Give the user of a linear stage a plain field to mark on top of its aluminium cover. The cover is 377 mm long; its flat top is 46 mm wide and each shoulder slopes down at 24.3° for about 17 mm, both measured to the sharp corners; an 8 mm radius rounds the corner between them. A payload plate slides over the flat top with 1.5 mm of clearance, across part of the field, and glue or grease may be wiped off it. The yearly need is 1,500.

The payload plate sets the thickness: a 0.2 mm film leaves 1.3 mm of the 1.5 mm clearance. PET film stands wiping and bends easily over the cover's 8 mm radius.

The blank is 104 mm long and about 60 mm wide, so it laps 7 mm onto each shoulder. That puts the long edges 2.9 mm below the flat top, away from the sliding plate. A wiping hand still reaches them, and the short edges lie across the top, where the plate passes over at least one, so the cover is degreased first and the film is rubbed down right to its edges. It is cut flat on a steel-rule die, self-adhesive, and takes its bends as it is stuck on. The face stays blank for the user.

The part in FreeCAD (millimetres):

```python
"""Label. A blank self-adhesive film, which laps onto both shoulders of the cover."""

import math
import FreeCAD as App
import Part
from FreeCAD import Vector

BASE_HALF = 41
WALL_BEVEL = 2.5
COVER_HALF = BASE_HALF - WALL_BEVEL
TOP_Z = 92
TOP_HALF = 23
SHOULDER_Z = 85
SHOULDER_ANGLE = math.atan2(TOP_Z - SHOULDER_Z, COVER_HALF - TOP_HALF)
CROWN_R = 8
LABEL_L = 104
LABEL_LAP = 7
LABEL_T = 0.2


def both_sides(half):
    """The corners (y, z, radius) of a symmetric section, from those of its +y half."""
    return half + [(-y, z, r) for y, z, r in reversed(half)]


def outline(corners, x):
    """A face at x, of a polygon whose corners (y, z, radius) are rounded."""
    points = [Vector(x, y, z) for y, z, r in corners]
    bends = []  # start, middle and end of the arc at each corner
    for i, p in enumerate(points):
        radius = corners[i][2]
        if radius == 0:
            bends.append((p, p, p))
            continue
        back = (points[i - 1] - p).normalize()
        ahead = (points[(i + 1) % len(points)] - p).normalize()
        half_angle = back.getAngle(ahead) / 2
        reach = radius / math.tan(half_angle)
        inward = (back + ahead).normalize()
        middle = p + inward * (radius / math.sin(half_angle) - radius)
        bends.append((p + back * reach, middle, p + ahead * reach))

    edges = []
    for i, (start, middle, end) in enumerate(bends):
        edges.append(Part.LineSegment(bends[i - 1][2], start).toShape())
        if corners[i][2] > 0:
            edges.append(Part.Arc(start, middle, end).toShape())
    return Part.Face(Part.Wire(edges))


dy, dz = LABEL_LAP * math.cos(SHOULDER_ANGLE), LABEL_LAP * math.sin(SHOULDER_ANGLE)
ny, nz = LABEL_T * math.sin(SHOULDER_ANGLE), LABEL_T * math.cos(SHOULDER_ANGLE)
section = outline(both_sides([
    (TOP_HALF, 0, CROWN_R), (TOP_HALF + dy, -dz, 0), (TOP_HALF + dy + ny, nz - dz, 0),
    (TOP_HALF + LABEL_T * math.tan(SHOULDER_ANGLE / 2), LABEL_T, CROWN_R + LABEL_T),
]), -LABEL_L / 2)
label = section.extrude(Vector(LABEL_L, 0, 0))

result = label
Part.show(result)
```
